A robot's wrist has a roll drive that carries a pitch drive crosswise. This part connects them. Datum: roll axis at the roll bearing's inner-ring face; z outward, x along the pitch axis.

The roll output has a 20 mm spigot, 1.8 mm high, four M3 threads on a 14 mm circle at 45 degrees, and two 2.5 mm pins at x = ±7 reaching z = 5.5. The bearing's inner ring must be clamped. Fixed housing lies below z = 1.5 outside a 23.9 mm bore. A 2.5 mm stop pin at radius 18.7 stands up to z = 4, on -x at mid-travel; the travel is ±90 degrees.

The pitch drive is 44 mm square with its axis at z = 30. Only its rear cover, from x = 10 to 20, may carry load. That has two M3 threads at x = 15, y = ±8, pointing down at the roll drive. Pitch torque is 3.4 N m held and 10 N m at peak. Build rate: 100 a year.

The pitch drive's side is at z = 8 and the fixed housing ends at z = 1.5, so everything fits in 6.5 mm. The body starts at z = 2 and is 5.5 mm thick, rising to 6 mm only under the rear cover. The rest of the pitch drive therefore hangs 0.5 mm clear. A 2 mm ledge behind the cover locates it along x.

A ring below the body centres on the 20 mm spigot and clamps the bearing. The stop groove is 2.4 mm deep, runs 2 degrees past each end of travel and leaves 3.1 mm above it.

The two M3 screws for the cover come from below, with their heads sunk so that they pass over the housing. They are 16 mm apart, so a peak of 10 N m loads them with at most 10 / 0.016 = 625 N.

6061-T6 keeps this end of the arm light. Ring, groove and outline are milled first, then the cover's seat.

The model, in CadQuery:

```python
"""Wrist foot. z = 0 is the body's underside, 2 mm above the brief's datum."""

import math
import cadquery as cq

RANGES = {"forearm roll": (-90, 90)}
CLEARANCE = {3: 3.4}
COUNTERBORE = {3: 6}
SLIP = 0.02
LEAD_IN = 0.3
OVERTRAVEL = 2
OUTPUT_Z = 2
COVER_T = 10

# the small module
SIDE = 44
ROLLER_ID = 20
HUB_D = 23.5
ROTOR_Z = -26
BACK_Z = ROTOR_Z - 3 - COVER_T
CIRCLE, COUNT = 14, 4
SCREW, GRIP, PIN = 3, 2.5, 2.5
STOP_D, STOP_R, GROOVE = 2.5, 18.7, 2.4

WRIST_FOOT = 28
WRIST_FOOT_T = 5.5
YOKE_GAP = 42
YOKE_W = 32
SIDE_SCREWS = (-8, 8)
SIDE_SCREW_Z = BACK_Z + COVER_T / 2
PITCH_Z0 = YOKE_GAP / 2 - OUTPUT_Z  # the pitch drive's own origin lies this far from the roll axis, toward -x


def polar(r, angle):
    return r * math.cos(math.radians(angle)), r * math.sin(math.radians(angle))


def block(x, y, z):
    return cq.Workplane("XY").box(x[1] - x[0], y[1] - y[0], z[1] - z[0], centered=False).translate((x[0], y[0], z[0]))


def stop_groove(middle, travel):
    """The arc in which a module's stop pin runs."""
    start, end = middle - travel / 2 - OVERTRAVEL, middle + travel / 2 + OVERTRAVEL
    inner, outer = STOP_R - (STOP_D + 0.6) / 2, STOP_R + (STOP_D + 0.6) / 2
    return (
        cq.Workplane("XY")
        .moveTo(*polar(outer, start))
        .threePointArc(polar(outer, middle), polar(outer, end))
        .tangentArcPoint(polar(inner, end), relative=False)
        .threePointArc(polar(inner, middle), polar(inner, start))
        .tangentArcPoint(polar(outer, start), relative=False)
        .close()
        .extrude(GROOVE)
    )


def travel_of(axis):
    return RANGES[axis][1] - RANGES[axis][0]


FOOT_SCREWS = [(-SIDE_SCREW_Z - PITCH_Z0, y) for y in SIDE_SCREWS]

pad, ledge = WRIST_FOOT - SIDE / 2, -BACK_Z - PITCH_Z0

foot = (
    cq.Workplane("XY")
    .circle(SIDE / 2 - 0.5)
    .extrude(pad + 2)
    .union(block((0, SIDE / 2), (-YOKE_W / 2, YOKE_W / 2), (0, pad + 2)))
)
foot = foot.edges("|Z").filter(lambda e: 0 < e.Center().x < ledge).fillet(7)
foot = foot.edges("|Z").filter(lambda e: e.Center().x > ledge and abs(e.Center().y) > YOKE_W / 2 - 0.1).fillet(1.5)

foot = foot.cut(block((-SIDE, ledge), (-SIDE, SIDE), (pad, pad + 3)))  # leaves a ledge behind the pitch cover
foot = foot.cut(block((-SIDE, ledge - COVER_T + 0.5), (-SIDE, SIDE), (WRIST_FOOT_T, pad + 1)))

# The hub: its ring centres on the carrier and clamps the bearing's inner ring, with a lead-in at its mouth.
hub = (
    cq.Workplane("XY")
    .circle(HUB_D / 2)
    .circle(ROLLER_ID / 2)
    .extrude(-OUTPUT_Z)
    .faces("<Z")
    .edges(cq.selectors.RadiusNthSelector(0))
    .chamfer(LEAD_IN)
)
foot = foot.union(hub)

top = cq.Workplane("XY", origin=(0, 0, WRIST_FOOT_T))
foot = (
    foot.copyWorkplane(top)
    .polarArray(CIRCLE / 2, 180 / COUNT, 360, COUNT)
    .cboreHole(CLEARANCE[SCREW], COUNTERBORE[SCREW], WRIST_FOOT_T - GRIP)
    .copyWorkplane(top)
    .pushPoints([(CIRCLE / 2, 0), (-CIRCLE / 2, 0)])
    .hole(PIN + SLIP)
)

foot = foot.cut(stop_groove(180, travel_of("forearm roll")))

underside = cq.Workplane(cq.Plane(origin=(0, 0, 0), xDir=(1, 0, 0), normal=(0, 0, -1)))
result = (
    foot.copyWorkplane(underside)
    .pushPoints(FOOT_SCREWS)
    .cboreHole(CLEARANCE[3], COUNTERBORE[3], pad - GRIP)
)
```
